- Side plate of a gripper jaw that joins the carriage plate above to the pad's backing plate below. Two stand 240 mm apart in each jaw, and two jaws make a gripper.
- Datum: the carriage plate's top (z = 0) and the backing plate's front (x = 0, with x away from the pack).
- Carriage plate: z 0 to −12, x −28 to 84, M6 threads in its edge at x = 22, 47 and 72, z = −6.
- Backing plate: x 0 to 10, z −175 to −265, M5 threads in its edge at x = 5, z = −190 and −250.
- Cross rod with an M6 thread at x = 47, z = −51.
- The pad presses at z = −225 with up to 550 N. A pack at its end loads mostly one side.
- The pad ends at z = −300, just above the belt. Nothing may stand in front of x = 0.
- 240 a year.

All the interfaces lie in one plane, so a flat plate does the job. It is laser-cut from 10 mm 6061-T6, drilled and tumbled.

If one side takes all 550 N, the top screws see 550 × 0.219 = 120 N m. The plate is 84 mm wide there, and 120,000 / (10 × 84²/6) gives 10 MPa, or about 12 with the screw holes taken off. Strength is ample. The width serves the screws: the outer two are 50 mm apart and share the moment as 2.4 kN each.

The bending falls toward the pad, so the rear edge slopes in from 84 mm at z = −120 to 26 mm at the toe. This saves mass on a moving jaw. A 40 mm radius rounds the knee.

The toe ends at z = −272, which covers the backing plate and stays 28 mm above the pad's lower edge. The front edge is straight at x = 0, flush with the backing plate.

The part in CadQuery (millimetres):

```python
"""Jaw cheek. Flat: y is the height. The brief's datum (x = 0, z = 0) lies at x = 138, y = -320 here."""

import cadquery as cq

CLEAR = {4: 4.5, 5: 5.5, 6: 6.6, 8: 9, 10: 11, 12: 13.5, 20: 22}
POST_END = -248
STAR_T = 12
BAR_H = 30
BAR_TOP = POST_END - STAR_T
CARRIAGE_H = 30
PAD_X = 122
PAD_T = 8
PADDLE_T = 8
JAW_TOP = BAR_TOP - BAR_H - CARRIAGE_H
BRIDGE_X, BRIDGE_T, JAW_PLATE_T, BACK_Z = (110, 222), 12, 10, (-585, -495)
CHEEK_KNEE, CHEEK_TOE = -440, (164, -592)
CHEEK_SCREWS = (160, 185, 210)
BRACE_AT = (185, -371)


def outline(points, thickness):
    """A polygonal plate; the third number rounds that corner."""
    plate = cq.Workplane("XY").polyline([(x, y) for x, y, _ in points]).close().extrude(thickness)
    for x, y, radius in points:
        corner = cq.selectors.NearestToPointSelector((x, y, thickness / 2))
        plate = plate.edges("|Z").edges(corner).fillet(radius)
    return plate


BACK_X = PAD_X + PAD_T + PADDLE_T
BACK_SCREWS = [(BACK_X + JAW_PLATE_T / 2, z) for z in (BACK_Z[0] + 15, BACK_Z[1] - 15)]
CHEEK_TOP_SCREWS = [(x, JAW_TOP - BRIDGE_T / 2) for x in CHEEK_SCREWS]

cheek = outline(
    [
        (BACK_X, JAW_TOP, 3),
        (BACK_X, CHEEK_TOE[1], 3),
        (*CHEEK_TOE, 8),
        (BRIDGE_X[1], CHEEK_KNEE, 40),
        (BRIDGE_X[1], JAW_TOP, 3),
    ],
    JAW_PLATE_T,
)
cheek = (
    cheek.faces(">Z")
    .workplane(origin=(0, 0, 0))
    .pushPoints([*CHEEK_TOP_SCREWS, BRACE_AT])
    .hole(CLEAR[6])
    .faces(">Z")
    .workplane(origin=(0, 0, 0))
    .pushPoints(BACK_SCREWS)
    .hole(CLEAR[5])
)

result = cheek
```
